We need the body of a horizontal UV water chamber. Positions are from its axis and mid-length.

Three 23 mm quartz sleeves run through it on a 40 mm radius. Water enters and leaves at the top, at x = ±350, through necks of 88.9 mm outside and 82.9 mm bore that are welded on. A drain boss with a 13.2 mm spigot is welded in at the bottom, at x = -385. End plates butt on the tube's ends; their outer faces are 900 mm apart and stand 8.5 mm beyond the tube at each end. Plates and supports will follow your diameter, up to 150 mm.

At 5 l/s the water should spend at least 1.3 s between the ports. Proof pressure is 7.5 bar. The inside should reflect UV and can be polished only from the ends. The shop's mill cannot take this length. Yearly need: 300.

Stock 304 tube, 130 x 3, gives a 124 mm bore. Less the three sleeves, 10,830 mm² is left for water, so the 700 mm between ports holds 7.6 litres, or 1.5 s.

Hoop stress at 7.5 bar is 0.75 × 124 / 6 = 15.5 MPa. Beside ports this wide, with 3 mm necks welded on, it peaks at nearly five times that, about 75 MPa, which is still well below the 205 MPa at which 304 yields.

The tube is sawn to 883 mm, which leaves 8.5 mm at each end for the plates. Since it does not fit the mill, the ports are cut with a hole saw in a drill jig. They are 83 mm, practically flush with the necks' bore, so no ledge stands in the flow. The same jig places the 14 mm drain hole, which leaves 0.4 mm round the boss's spigot. The bore is polished while both ends are open.

The model, in FreeCAD:

```python
"""Shell."""

import FreeCAD as App
import Part
from FreeCAD import Vector

SHELL_D, SHELL_L = 130, 900
SHELL_WALL = 3
PLATE_T = 10
SHELL_BORE = SHELL_D - 2 * SHELL_WALL
PLATE_STEP = 1.5
TUBE_L = SHELL_L - 2 * (PLATE_T - PLATE_STEP)
PORT_X = 350
PORT_D = 83  # flush with the neck's bore
DRAIN_X = -385
DRAIN_HOLE = 14

ports = [
    Part.makeCylinder(PORT_D / 2, SHELL_D, Vector(x, 0, 0))
    for x in (-PORT_X, PORT_X)
]
drain = Part.makeCylinder(
    DRAIN_HOLE / 2, SHELL_D, Vector(DRAIN_X, 0, 0), Vector(0, 0, -1)
)

start = Vector(-TUBE_L / 2, 0, 0)
axis = Vector(1, 0, 0)
tube = Part.makeCylinder(SHELL_D / 2, TUBE_L, start, axis).cut(
    Part.makeCylinder(SHELL_BORE / 2, TUBE_L, start, axis)
)
# turn the seam to the side, clear of the ports and the drain
tube = tube.rotated(Vector(0, 0, 0), axis, 90)

result = tube.cut(ports + [drain])
Part.show(result)
```
